Two bearings sit side by side inside a roller that turns on a fixed axle. This piece stands still between their inner rings.

- Axle: 39.98 mm, with a 2.5 mm chamfer on its nose. It is pushed in last, when nobody can reach the spacer, so the spacer must already be near the axis.
- Inner rings: flat end faces from 42.2 to 50 mm diameter, to be held 33 mm apart.
- Outer rings: they turn, and their faces begin at 68 mm diameter, level with the inner ones. Seals lie between.
- A sleeve of 72 mm bore turns round the spacer over its full length.
- Side thrust through the spacer: 27 kN when the skate turns on the spot.
- Sealed from dust by the bearings.
- 1,200 a year.

The thrust asks for a plain, stiff tube; the blind assembly asks for something that centres it. One turned piece in S355 does both.

The tube is 33 mm long with a 40.3 mm bore and 49 mm outside, so it bears only on the inner rings. Its ends meet the rings' flat faces from 42.2 to 49 mm, on 487 mm². At 27 kN they bear 55 MPa.

A rim, 2 mm thick and 71.2 mm across, rests in the 72 mm sleeve until the axle arrives. The spacer can then sag only 0.4 mm, which the axle's 2.5 mm nose picks up. Once on the axle, the rim runs clear of the sleeve all round.

The rim starts 1.5 mm from one end, because it overlaps the turning outer ring's face and must not touch it or the seal. I turn the piece from hollow bar and face it to length in soft jaws.

The model, in CadQuery:

```python
"""Inner spacer."""

import cadquery as cq

LEAD_IN = 0.5
BEARING_BORE = 40
BEARING_W = 23
BEARING_X = (214, 270)
RING_ABUT = 70
SPACER_D = 49
SPACER_RIM, RIM_PLAY = 2, 0.8  # a rim keeps each spacer on the axis until the axle is in

SPACER_L = BEARING_X[1] - BEARING_X[0] - BEARING_W
SPACER_BORE = BEARING_BORE + 0.3
INNER_RIM = 1.5


def rimmed(length, housing, start):
    """A spacer on the axle, with a rim that centres it in the bore round it."""
    rim = cq.Workplane("XY", origin=(0, 0, start)).circle((housing - RIM_PLAY) / 2).extrude(SPACER_RIM)
    return (
        cq.Workplane("XY")
        .circle(SPACER_D / 2)
        .extrude(length)
        .union(rim)
        .faces(">Z")
        .workplane(origin=(0, 0, length))
        .hole(SPACER_BORE)
        .edges(cq.selectors.RadiusNthSelector(0))
        .chamfer(LEAD_IN)
    )


result = rimmed(SPACER_L, RING_ABUT + 2, INNER_RIM)
```
